- Carries a free-rolling front wheel of an outdoor patrol robot on a fixed axle.
- Measured inboard from the wheel's mounting face:
  - two sealed bearings, 20 × 47 × 14 mm, at 6 to 20 and 28 to 42 mm, with one 8 mm spacer between their inner rings and another between their outer rings;
  - an axle washer, 30 mm across, at 0 to 6 mm, with its nut further out;
  - the steering knuckle's face at 49 mm;
  - the tyre's middle at 22 mm.
- Wheel: 4 mm disc, 40 mm centre hole, four 9 mm holes on a 70 mm circle.
- The outer rings turn with the wheel and must not creep.
- Worst load: 2.7 kN upward at the tyre's middle.
- Rain and spray; the bearings bring their own seals.
- 120 a year.

The tyre's middle falls between the two bearings, so a kerb's 2.7 kN splits into about 1.6 kN on the outer and 1.1 on the inner one, with no overhang. That lets the hub be a plain barrel and flange, turned from C45.

Both bearings sit in one straight bore of 46.98 mm, 0.02 tight, since a ring that turns under load would creep in a loose seat. They go in from inboard against a shoulder, and a circlip in a 49.5 mm groove holds them. The 58 mm barrel leaves 4.25 mm of wall over that groove and ends 1.5 mm short of the knuckle.

The shoulder's 34 mm opening passes the axle washer with 2 mm all round. A 39.95 mm pilot centres the wheel. The flange is 88 mm across and 10 thick, tapped M8 right through, so the wheel's screws need no nuts.

The part in CadQuery (millimetres):

```python
"""Front hub. z from the wheel's face outward."""

import cadquery as cq

WHEEL_PCD, WHEEL_PILOT, WHEEL_FACE, HUB_FLANGE, HUB_FLANGE_T = 70, 40, 262, 88, 10
BEARING, BEARING_GAP = (20, 47, 14), 8  # 6204-2RS
BEARING_PACK = 2 * BEARING[2] + BEARING_GAP
FRONT_BEARING = 220
CIRCLIP_GROOVE = (49.5, 1.85)
THROAT = 34  # the bore inside the bearings' shoulder


def half_section(*points):
    """The section of a round piece through (diameter, z) or (diameter, z, chamfer), to be revolved about z."""
    at, outline = [cq.Vector(p[0] / 2, p[1]) for p in points], []
    for k, point in enumerate(points):
        beside = (at[k - 1], at[(k + 1) % len(at)])
        outline += [at[k] + (other - at[k]).normalized() * point[2] for other in beside] if len(point) > 2 else [at[k]]
    return cq.Workplane("XZ").polyline([(p.x, p.y) for p in outline]).close()


def circlip_groove(bore, bearing_face):
    diameter, width = CIRCLIP_GROOVE
    return [(bore, bearing_face), (diameter, bearing_face), (diameter, bearing_face - width), (bore, bearing_face - width)]


seat, bore = FRONT_BEARING - WHEEL_FACE, BEARING[1] - 0.02
hub = half_section((bore, seat - 5.5, 0.6), (58, seat - 5.5, 0.6), (58, -HUB_FLANGE_T), (HUB_FLANGE, -HUB_FLANGE_T, 0.6),
                   (HUB_FLANGE, 0, 0.6), (WHEEL_PILOT - 0.05, 0), (WHEEL_PILOT - 0.05, 6, 0.8),
                   (THROAT, 6), (THROAT, seat + BEARING_PACK), (bore, seat + BEARING_PACK),
                   *circlip_groove(bore, seat)).revolve(360, (0, 0), (0, 1))
holes = cq.Workplane("XY").polarArray(WHEEL_PCD / 2, 45, 360, 4).circle(8 / 2).extrude(-HUB_FLANGE_T)

result = hub.cut(holes)
```
